Inside a vacuum pump's cable plug, 52 loose cores turn 90 degrees between the plug's shell and its cable clamp. Design the housing for that turn. Distances start at the shell's back rim.
- Shell: 35 mm bore, sealed by a 32 x 1.5 O-ring. Reach 8.5 mm inside and press a loose ring, 32.4 x 34.8.
- Two opposite rim teeth (3.4 wide, 3 high, diameters 35.6 to 40.6) prevent turning; allow two opposite exits.
- A nut with a 39.2 mm lip pulls on a snap ring, 37.4 x 40.6 x 1.2, starting 3.5 mm behind the rim. The nut backs off 7 mm.
- Mean bend radius at least 20 mm. The outermost cores, 1 mm thick, start on a 29 mm circle.
- Clamp: M34 x 1. Its 27 mm sleeve enters the end, 38 mm from the plug's axis.
- Exit axis within 65 mm.
- 100 N sideways on the cable, 65 mm from the plug's axis.
- Conducts earth; wiped with alcohol.
- 2,000 a year.

A steel core could not be drawn out of a bore that turns 90 degrees, so the elbow is cast in aluminium round a sand core. Both ends are then turned, and the outside is polished and nickel-plated.

Casting sets the 3.5 mm wall. The 100 N tug, 65 mm from the plug's axis, bends the 35 mm tube, whose section modulus is about 2,500 mm³: 6,500 / 2,500 = 2.6 MPa.

The 28 mm bore follows a 22 mm radius. The outer cores reach 30 mm across, so the nose opens to 31.4 mm and funnels them in.

Two flutes, 3.5 mm wide, take the teeth with 0.1 mm of play. The same tug puts 6,500 / (2 x 18.7) = 174 N on each tooth. The 39 mm collar runs 14.5 mm behind the rim and guides the nut while it backs off. The O-ring's groove, 32.7 mm at its root, leaves the 1.5 mm cord 1.15 mm of room.

The part in build123d (millimetres):

```python
"""Elbow. z runs backward along the plug's axis, with the shell's back rim at z = 31; the cable leaves toward x."""

from math import acos, sin
from build123d import *

PLAY = 0.1
EDGE = 0.5
THREAD_LEAD = 0.7
SHELL_END = 31
SHELL_BORE = 35
NOSE_Z = 22.5
SEAL_Z = 26
SEAL_L = 2
SEAL_ROOT = 32.7
NOSE_MOUTH, FUNNEL_END = 31.4, SEAL_Z + SEAL_L  # the elbow's nose gathers the outer ring of wires
FLUTE_W, FLUTE_END, FLUTE_R = 3.5, 42, 6
SNAP_Z = 34.5
SNAP_W = 1.5
SNAP_DEEP = 0.8
ELBOW_D, ELBOW_BORE, ELBOW_R, TAIL_Z = 35, 28, 22, 86.5
COLLAR_D, COLLAR_END, FLARE_END = 39, 45.5, 49.5
TAIL_THREAD, TAIL_START, TAIL_END = 34, 25, 38
TAIL = Pos(0, 0, TAIL_Z) * Rot(Y=90)


def rod(d, z0, z1, d1=None, mode=Mode.ADD):
    """A round step about z, tapering to d1 if that is given."""
    base = Plane.XY.offset(z0)
    add(Solid.make_cone(d / 2, d1 / 2, z1 - z0, base) if d1 else Solid.make_cylinder(d / 2, z1 - z0, base), mode=mode)


def bore(d, z0, z1, d1=None):
    rod(d, z0, z1, d1, Mode.SUBTRACT)


def rims(piece, *places):
    """The round edges at the given (diameter, z)."""
    return [e for e in piece.edges().filter_by(GeomType.CIRCLE) for d, z in places if abs(2 * e.radius - d) + (e.arc_center - Vector(0, 0, z)).length < 0.01]


FLUTE_TOP = FLUTE_END - FLUTE_R * sin(acos(1 - (COLLAR_D - SHELL_BORE) / (2 * FLUTE_R)))


def elbow_tube(d, start, end):
    """A solid of diameter d along the elbow, from z = start to x = end."""
    with BuildPart() as tube:
        with BuildLine(Plane.XZ):
            FilletPolyline((0, start), (0, TAIL_Z), (end, TAIL_Z), radius=ELBOW_R)
        with BuildSketch(Plane.XY.offset(start)):
            Circle(d / 2)
        sweep()
    return tube.part


def washer(inside, outside, thickness):
    with BuildPart() as ring:
        rod(outside, 0, thickness)
        bore(inside, 0, thickness)
    return ring.part


with BuildPart() as elbow:
    add(elbow_tube(ELBOW_D, FLARE_END, TAIL_START))
    rod(COLLAR_D, COLLAR_END, FLARE_END, ELBOW_D)
    rod(COLLAR_D, SNAP_Z + SNAP_W, COLLAR_END)
    rod(COLLAR_D - 2 * SNAP_DEEP, SNAP_Z, SNAP_Z + SNAP_W)
    rod(COLLAR_D, SHELL_END, SNAP_Z)
    rod(SHELL_BORE - PLAY, NOSE_Z, SHELL_END)
    chamfer(rims(elbow, (SHELL_BORE - PLAY, NOSE_Z)), EDGE)
    add(Pos(0, 0, SEAL_Z) * washer(SEAL_ROOT, SHELL_BORE, SEAL_L), mode=Mode.SUBTRACT)
    with BuildSketch(Plane.XZ):  # flutes for the shell's teeth
        with Locations(*[(side * (SHELL_BORE / 2 + FLUTE_R), SHELL_END) for side in (-1, 1)]):
            SlotCenterToCenter(2 * (FLUTE_TOP - SHELL_END), 2 * FLUTE_R, rotation=90)
    extrude(amount=FLUTE_W / 2, both=True, mode=Mode.SUBTRACT)
    with Locations(TAIL):
        rod(TAIL_THREAD, TAIL_START, TAIL_END - THREAD_LEAD)
        rod(TAIL_THREAD, TAIL_END - THREAD_LEAD, TAIL_END, TAIL_THREAD - 2 * THREAD_LEAD)
    add(elbow_tube(ELBOW_BORE, NOSE_Z, TAIL_END), mode=Mode.SUBTRACT)
    bore(NOSE_MOUTH, NOSE_Z, FUNNEL_END, ELBOW_BORE)

result = elbow.part
```
